Steel bathtubs enter a loader from behind, bowl down. Until the flange reaches its own supports, the bowl's floor needs two arms to slide on. Design one arm; both sides use the same, 20 a year.

Heights are from the ground, distances aft from the frame's end face.
- The bowl's floor arrives at 525 mm.
- The arm must take it at 395 mm aft, not higher than 515 mm, and let it down to 473 mm by 238 mm aft.
- The arm is held along a flat vertical bracket leg. That leg faces sideways, covers 0 to 50 mm aft, and runs from 145 to 390 mm high.
- Load: 400 N down at the tip.

The floor is bare drawn steel, and a sharp edge would score it.

A round arm has no edge along its length to score the bowl, and its sawn end lies 10 mm below the arriving floor. But the ramp falls away from its tip, so a floor that tilts less than 15 degrees comes down on the top of that end, where a square edge would score the bowl. So the end's outer edge has a smooth 3 mm radius, which the 3.7 mm wall allows. The drop asked for, 42 mm in 157, is a 15 degree ramp. One bent pipe gives both the ramp and the upright to hold it by. I use 1 1/2 inch pipe, 48.3 x 3.7 mm, in S235.

The upright is 190 mm of straight pipe from the bottom of the bracket, 32 mm aft of the frame, so it lies fully against the leg and has a long line for welding. A 75 degree bend of 75 mm radius leads into a 327 mm straight that rises aft. Its upper side ends 515 mm high, and the top of the rounded edge lies 395 mm aft. The bend is only about 1.6 diameters in radius, so it needs a mandrel.

The tip stands 371 mm out from the upright: 400 x 371 = 148 N m. With a modulus of 5,370 mm3 that is 28 MPa.

The part in FreeCAD (millimetres):

```python
"""Horn. Y runs aft from the upright's centre line, which is 32 mm aft of the frame's end face; Z runs up from its foot, 145 mm above the ground."""

import math

import FreeCAD as App
import Part
from FreeCAD import Vector

HORN_LEG = 190
HORN_R = 75
HORN_BEND = 75
HORN_REACH = 327
HORN_D, HORN_WALL = 48.3, 3.7  # 1 1/2 inch pipe, schedule 40
HORN_TIP_R = 3  # a bowl's floor can come down on this edge


def ring(outside, bore):
    circles = [Part.Wire(Part.makeCircle(d / 2)) for d in (outside, bore)]
    return Part.makeFace(circles, "Part::FaceMakerBullseye")


section = ring(HORN_D, HORN_D - 2 * HORN_WALL)
leg = section.extrude(Vector(0, 0, HORN_LEG))

bend_centre = Vector(0, HORN_R, HORN_LEG)
bend_axis = Vector(-1, 0, 0)
knee_start = section.translated(Vector(0, 0, HORN_LEG))
knee = knee_start.revolve(bend_centre, bend_axis, HORN_BEND)

bend = math.radians(HORN_BEND)
reach_vector = Vector(0, math.sin(bend), math.cos(bend)) * HORN_REACH
knee_end = knee_start.rotated(bend_centre, bend_axis, HORN_BEND)
reach = knee_end.extrude(reach_vector)

horn = leg.fuse([knee, reach]).removeSplitter()

tip = knee_end.CenterOfMass + reach_vector
tip_edges = [
    e
    for e in horn.Edges
    if e.CenterOfMass.distanceToPoint(tip) < 0.01 and abs(e.Curve.Radius - HORN_D / 2) < 0.01
]
horn = horn.makeFillet(HORN_TIP_R, tip_edges)

result = horn
Part.show(result)
```
